This part carries a toy truck's wheel and brings the drive to it. Take the kingpin's centre as datum, with the wheel's axis pointing outward.

- At 0 lies the cross of a universal joint: trunnions of 2.2 mm, 7.2 mm over their ends, with shoulders 4.8 mm apart. The joint bends up to 26°. The suspension arms leave it a radius of 4.5 mm. The ear tips of its other fork swing within 4.1 mm of its centre.
- From 8 to 17 mm a fixed ring with a 9.3 mm bore bears the part. It goes in from the wheel's side, and must then stay in.
- At 20 mm the rim's seat begins. It has three 5.1 mm holes on an 8 mm radius, 7.8 mm long, counterbored 6.2 by 0.8 mm at both ends.

The worst torque in driving is 0.33 N m, when the truck pushes a wall. All its weight, 15 N, may land on one wheel. It is built by hand, and the wheel must come off again. Four a year.

Everything inboard must pass a 9.3 mm bore, so joint, journal and wheel seat can be one PA12 print. It lies down in the printer, so that the joint's ears spring along the layers.

The ears are 5 mm apart and 4.6 mm wide. At 0.33 N m a trunnion pushes with 330 / 6.1 = 54 N. I estimate that the ears give at about 0.38 N m, still to be tested. Grooves lead the trunnions in, so that each ear springs only 0.4 mm.

The journal is 9 mm across, for 0.3 mm of play. Two tabs, 2 mm wide and 8 mm long, are cut free in its wall. Their 0.5 mm barbs snap out behind the ring, and with the shoulder at 17.1 mm they leave 0.2 mm of end play. A flange 22.8 mm across carries three slit, barbed pegs of 5.15 mm, which press into the rim and share the torque.

CAD program (CadQuery, mm):

```python
"""Hub. A yoke, a journal with two barbed tabs that keep it in the carrier, and three snap pegs for the rim."""

import math
import cadquery as cq

P = 8  # stud and hole pitch
GAP = 0.1  # every element stays this far inside its grid cell
HOLE_D = 5.1  # the system's pin hole is 4.9, but a sintered axle needs 0.3 of play in it
SINK = 0.8
BEAM_T = 7.8
GRIP = 0.05  # interference of studs, axles and friction pins: 1 % of strain
LEAD = 0.3  # lead-in chamfers
SLIT = 1
BARB = 0.3
YOKE_D = 7.8
YOKE_THROAT = 4.2
EAR_W, EAR_ROOT, EAR_FLARE, EAR_GAP = 4, 6, 1.5, 5  # EAR_W is for the truck's steering joints, which bend 46 degrees; an ear widens to its root from EAR_FLARE on
DRIVE_EAR_W = 4.6  # this joint carries more than the steering joints and bends less, so its ears are wider
TRUNNION_D, TRUNNION_L = 2.2, 1.1
EAR_SNAP = 0.4  # a groove leads the trunnion in, so that the ear springs only this far
DISC_Z = 3
WHEEL_OFFSET = 20  # kingpin to the tyre's middle
JOURNAL_D, JOURNAL_FROM, JOURNAL_TO, FLANGE_T, STUD_CIRCLE = 9, 8, 17, 2.4, 8  # hub
HUB_FACE, TAB_W, TAB_L = WHEEL_OFFSET + DISC_Z - 3, 2, 8
UP = (True, True, False)


def polar(r, degrees):
    return r * math.cos(math.radians(degrees)), r * math.sin(math.radians(degrees))


PEGS = [polar(STUD_CIRCLE, 90 + 120 * k) for k in range(3)]


def turned(*points):
    """The solid that a profile of (radius, z) sweeps about Z."""
    return cq.Workplane("XZ").polyline(points).close().revolve(360, (0, 0, 0), (0, 1, 0))


def lip(start, end, nose=GAP):
    """The barb of a prong on +X: the pin's own circle set off by BARB, so that it fades out toward the slit and sinks wholly into a hole.

    It rises from z = start on a ramp that lets the pin be pulled out again, and leads in from z = end, where it lies nose inside the pin's radius.
    """
    r = (HOLE_D + GRIP) / 2
    return turned((0, start), (r - BARB, start), (r, start + 0.2), (r, start + 0.25), (r - BARB - nose, end), (0, end)).translate((BARB, 0, 0))


def ear_grooves():
    """The grooves on the insides of a fork's ears that lead a cross's trunnions in."""
    floor = EAR_GAP / 2 + TRUNNION_L - EAR_SNAP
    ramp = [(floor, 0), (floor, -1.3), (floor + 0.4, -EAR_W / 2 - 0.8), (floor + 0.4, -4 * P)]
    return (
        cq.Workplane("XZ")
        .polyline([(-x, z) for x, z in ramp] + ramp[::-1])
        .close()
        .extrude((TRUNNION_D + GAP / 2) / 2, both=True)
    )


def fork(*outline, ear=EAR_W, ball=YOKE_THROAT - GAP, across=YOKE_D):
    """Two ears on a body with that outline (radius, z); they spring apart over the cross. Their tips are cut from a ball of that radius."""
    profile = (
        cq.Workplane("YZ")
        .moveTo(ear / 2, 0)
        .lineTo(ear / 2, EAR_FLARE)
        .lineTo(EAR_ROOT / 2, YOKE_THROAT)
        .lineTo(-EAR_ROOT / 2, YOKE_THROAT)
        .lineTo(-ear / 2, EAR_FLARE)
        .lineTo(-ear / 2, 0)
        .threePointArc((0, -ear / 2), (ear / 2, 0))
        .close()
        .moveTo(0, 0)
        .circle(TRUNNION_D / 2 + GAP)
        .extrude(P, both=True)
    )
    return (
        cq.Workplane()
        .sphere(ball)
        .rotate((0, 0, 0), (0, 0, 1), 90)
        .union(cq.Workplane().circle(YOKE_D / 2).extrude(YOKE_THROAT))
        .intersect(cq.Workplane().cylinder(2 * P, across / 2).rotate((0, 0, 0), (0, 0, 1), 90))
        .intersect(profile)
        .cut(cq.Workplane().box(EAR_GAP, P, 2 * YOKE_THROAT))
        .cut(ear_grooves())
        .union(turned((0, YOKE_THROAT), (YOKE_D / 2, YOKE_THROAT), *outline))
    )


def hub_bore():
    """The hub's hollow, with a flat behind each tab."""
    depth = HUB_FACE - YOKE_THROAT
    widening = 2 * depth * math.tan(math.radians(2))
    flats = (
        cq.Workplane(origin=(0, 0, YOKE_THROAT))
        .rect(TAB_W + SLIT, 5.4)
        .workplane(offset=depth)
        .rect(TAB_W + SLIT + widening, 5.4 + widening)
        .loft(ruled=True)
    )
    return turned((0, YOKE_THROAT), (2.4, YOKE_THROAT), (3.2, HUB_FACE), (0, HUB_FACE)).union(flats)


def peg():
    """A slit wheel peg, barbed on its +Y half."""
    r, bore = (HOLE_D + GRIP) / 2, 1.2
    return (
        turned((0, 0), (r, 0), (r, BEAM_T - 2 * LEAD), (r - BARB - GAP, BEAM_T), (0, BEAM_T))
        .union(lip(BEAM_T - SINK, BEAM_T).rotate((0, 0, 0), (0, 0, 1), 90))
        .cut(turned((0, 0.5), (bore, 0.5), (bore + GAP, BEAM_T), (0, BEAM_T)))
        .cut(cq.Workplane(origin=(0, 0, 1.4)).box(P, SLIT, P, centered=UP))
    )


r, face, flange = JOURNAL_D / 2, HUB_FACE, STUD_CIRCLE + 3.4
barbs = turned(
    (r - LEAD, YOKE_THROAT + 0.6),
    (r, YOKE_THROAT + 0.6),
    (r + 0.5, JOURNAL_FROM - 0.5),
    (r + 0.5, JOURNAL_FROM - GAP),
    (r - LEAD, JOURNAL_FROM - GAP),
).intersect(cq.Workplane().box(TAB_W + GAP, 2 * P, 4 * P))
slits = (
    cq.Workplane(origin=(0, 0, YOKE_THROAT))
    .rarray(TAB_W + SLIT, 1, 2, 1)
    .box(SLIT, 2 * P, TAB_L, centered=UP)
)
part = (
    fork(
        (r, YOKE_THROAT + 0.6),
        (r, JOURNAL_TO + GAP),
        (r + 1, JOURNAL_TO + GAP),
        (r + 1, face - FLANGE_T),
        (flange, face - FLANGE_T),
        (flange, face),
        (0, face),
        ear=DRIVE_EAR_W,
        ball=YOKE_THROAT + GAP,
        across=YOKE_D + 4 * GAP,
    )
    .cut(hub_bore())
    .union(barbs)
    .cut(slits)
)
for x, y in PEGS:
    part = part.union(peg().rotate((0, 0, 0), (0, 0, 1), 0 if y > 0 else 180).translate((x, y, face)))

result = part
```
